- Job: the body of a hand date stamp. It joins the grip to the bar behind the type and carries the axle of the setting wheels.
- Datum: centre of the top face; x runs along the axle.
- Grip: foot 10.6 mm across on the datum; a 3 mm screw up through the centre; pegs 2 mm across and 0.7 long at x = ±4.1.
- Axle: 3.6 mm, 16.5 below the datum, with a 3.8 mm knurl from x = 15.0 to 16.2 that must hold fast.
- Wheels: a stack 30.4 long with its spring washer, 24.5 across; fingers reach the rims from front and back.
- Bar: upper face 37.3 below the datum, 0.8 thick. Slots 1.4 wide start at x = ±15.1; its ends begin to bend up at x = ±16.0. At most 0.8 may project below it.
- Loads: 150 N down on the grip, 50 N up; the bands pull axle and bar together with 19 N.
- Inky hands, indoors. No gluing.
- 200,000 a year.

The frame has to pass 150 N from a small foot in the middle to two supports at the ends, and leave the wheels open to the fingers. One folded piece of 0.8 mm DC01 strip does this, made in a progressive die and nickel-chrome plated against inky hands.

The top spans 31.2 mm between the legs' middles. Flat, it would see about 560 MPa at the screw hole under 150 N; skirts 4.2 mm deep bring that to about 140 MPa, where DC01 may begin to yield. Their corners are relieved so that both pairs of folds can be made.

The legs are 17.6 mm wide down to the axle, so the rims stand 3.4 mm out in front and behind. They then taper to 5 mm shoulders that press on the bar. A 1.2 mm tab passes through each slot and is staked to 2.2 mm wide, only 0.35 mm high.

The 3.7 mm axle holes give 0.1 mm of play on the left and grip the knurl by 0.1 mm on the right.

The model, in OpenSCAD:

```openscad
// Frame. Origin: the middle of the top's upper face.

$fn = 96;
eps = 0.01;

SHEET = 0.8;
BEND_R = 0.4;
BEND_OUT = BEND_R + SHEET;
FRAME_W = 32;
FRAME_D = 20;
FRAME_Z = 40;
TOP_W = FRAME_W - 2 * BEND_OUT;
TOP_D = FRAME_D - 2 * BEND_OUT;
SKIRT_H = 4.2;
CORNER_R = 0.4;
LEG_TIP_W = 5;
// the tab's end is spread under the bridge
TAB_W = 1.2;
STAKE_W = 2.2;
STAKE_H = 0.35;
STAKE_R = 0.2;
TAB_H = SHEET + STAKE_H * STAKE_W / TAB_W;  // before it is staked
SCREW_HOLE = 3.2;
PEG_HOLE = 2.2;
PEG_X = 4.1;
BRIDGE_Z = 1.9;
AXLE_Z = 23.5;
LEG_HOLE = 3.7;

staked = true;

leg_h = FRAME_Z - BRIDGE_Z - SHEET;
axle_z = AXLE_Z - FRAME_Z;
under_bridge = BRIDGE_Z - FRAME_Z;

// Rectangle below y = 0 with its two upper corners rounded
module bend(width, height, r) {
    hull() {
        for (x = [-1, 1])
            translate([x * (width / 2 - r), -r]) circle(r);
        translate([-width / 2, -height]) square([width, height - r]);
    }
}

// Section of a strip whose two ends are bent down; its upper side lies on y = 0.
module channel(width, height) {
    difference() {
        bend(width, height, BEND_OUT);
        translate([0, -SHEET]) bend(width - 2 * SHEET, height, BEND_R);
    }
}

module rounded_rect(size, r) {
    offset(r) square([size[0] - 2 * r, size[1] - 2 * r], center = true);
}

// Flat on top, with its two lower corners rounded
module stake() {
    intersection() {
        rounded_rect([STAKE_W, 2 * STAKE_H], STAKE_R);
        translate([-STAKE_W, -2 * STAKE_H]) square([2 * STAKE_W, 2 * STAKE_H]);
    }
}

module tab() {
    if (staked) {
        translate([-TAB_W / 2, under_bridge - eps])
            square([TAB_W, SHEET + 2 * eps]);
        translate([0, under_bridge]) stake();
    } else {
        translate([0, -leg_h]) rounded_rect([TAB_W, 2 * TAB_H], CORNER_R);
    }
}

// The legs taper from the axle to a shoulder and a tab for the bridge
module leg() {
    taper = atan2((TOP_D - LEG_TIP_W) / 2, leg_h + axle_z);
    tip_y = LEG_TIP_W / 2 - CORNER_R * tan((90 - taper) / 2);
    difference() {
        union() {
            hull() {
                translate([-TOP_D / 2, axle_z]) square([TOP_D, eps - axle_z]);
                for (y = [-1, 1])
                    translate([y * tip_y, -leg_h + CORNER_R]) circle(CORNER_R);
            }
            tab();
        }
        translate([0, axle_z]) circle(d = LEG_HOLE);
    }
}

// The skirts stiffen the top, and their ends cover the legs' edges
module skirt() {
    mid_z = -(SKIRT_H + BEND_OUT) / 2;
    translate([-TOP_W / 2, -SKIRT_H]) square([TOP_W, SKIRT_H + eps]);
    translate([0, mid_z])
        rounded_rect([FRAME_W, SKIRT_H - BEND_OUT], CORNER_R);  // relieved at the top's corners
}

module frame() {
    intersection() {
        rotate([90, 0, 0])
            linear_extrude(FRAME_D, center = true)
                channel(FRAME_W, leg_h + TAB_H + eps);
        rotate([90, 0, 90])
            linear_extrude(FRAME_W + 2 * eps, center = true)
                leg();
    }
}

module skirts() {
    intersection() {
        rotate([90, 0, 90])
            linear_extrude(FRAME_W + 2 * eps, center = true)
                channel(FRAME_D, SKIRT_H + eps);
        rotate([90, 0, 0])
            linear_extrude(FRAME_D + 2 * eps, center = true)
                skirt();
    }
}

difference() {
    union() {
        frame();
        skirts();
    }
    translate([0, 0, -BEND_OUT]) {
        cylinder(h = 2 * BEND_OUT, d = SCREW_HOLE);
        for (x = [PEG_X, -PEG_X])
            translate([x, 0, 0]) cylinder(h = 2 * BEND_OUT, d = PEG_HOLE);
    }
}
```
